The middle of a small water resistant servo's case needs a surround that also carries off the motor's heat: 4.9 W for 2 s when the servo stalls, then 0.5 W. It stands between two mouldings of 40 x 20 mm whose seats are 14 mm apart. Each enters it with a spigot of 37.4 x 17.4 mm, 1.2 mm high and open at the corners for the screws. Only the outer 0.55 mm of each seat bears on the surround's end; inside that land, a groove 0.3 mm deep holds elastic sealant all round. Four 2 mm screws pass through at 35 x 15 mm about the middle and clamp the stack with about 120 N each. The motor's can, 15.5 mm across, stands inside on the long centre line, 9.8 mm from the middle, with adhesive between can and wall. The servo drops through a 41 x 20.5 mm opening and gets splashed. We need 100,000 a year.

Heat decides the material. Aluminium 6063-T6 spreads it round the whole case, and the piece's 5.2 g take up the 10 J of a 2 s stall with a rise of about 2 K.

The section is the same from end to end, so I extrude it as a tube, saw it to 14 mm, face both ends and anodise it. The outside is 40 x 20 mm, flush with the mouldings, which leaves 0.5 and 0.25 mm a side in the opening.

A 1.2 mm wall makes the inside 37.6 x 17.6 mm. That gives the spigots 0.1 mm all round for sealant, the screws 0.3 mm, and the can 1.05 mm to each long wall for its adhesive. The clamp load is 480 N on 137 mm² of wall, only 3.5 MPa. At each end it passes through the seat's 0.55 mm land, 65 mm², at 7.3 MPa, which is still little for the aluminium and the mouldings. Outside corners have R1 and inside corners are sharp, so the wall is still 1.28 mm thick across the corner.

CAD program (CadQuery, mm):

```python
"""Sleeve."""

import cadquery as cq

CASE_L, CASE_W, CASE_R = 40, 20, 1
SLEEVE_Z = 7.3
DECK_Z = 21.3
SLEEVE_WALL = 1.2

height = DECK_Z - SLEEVE_Z

result = (
    cq.Workplane("XY")
    .rect(CASE_L, CASE_W)
    .extrude(height)
    .edges("|Z")
    .fillet(CASE_R)
    .cut(
        cq.Workplane("XY")
        .rect(CASE_L - 2 * SLEEVE_WALL, CASE_W - 2 * SLEEVE_WALL)
        .extrude(height)
    )
)
```
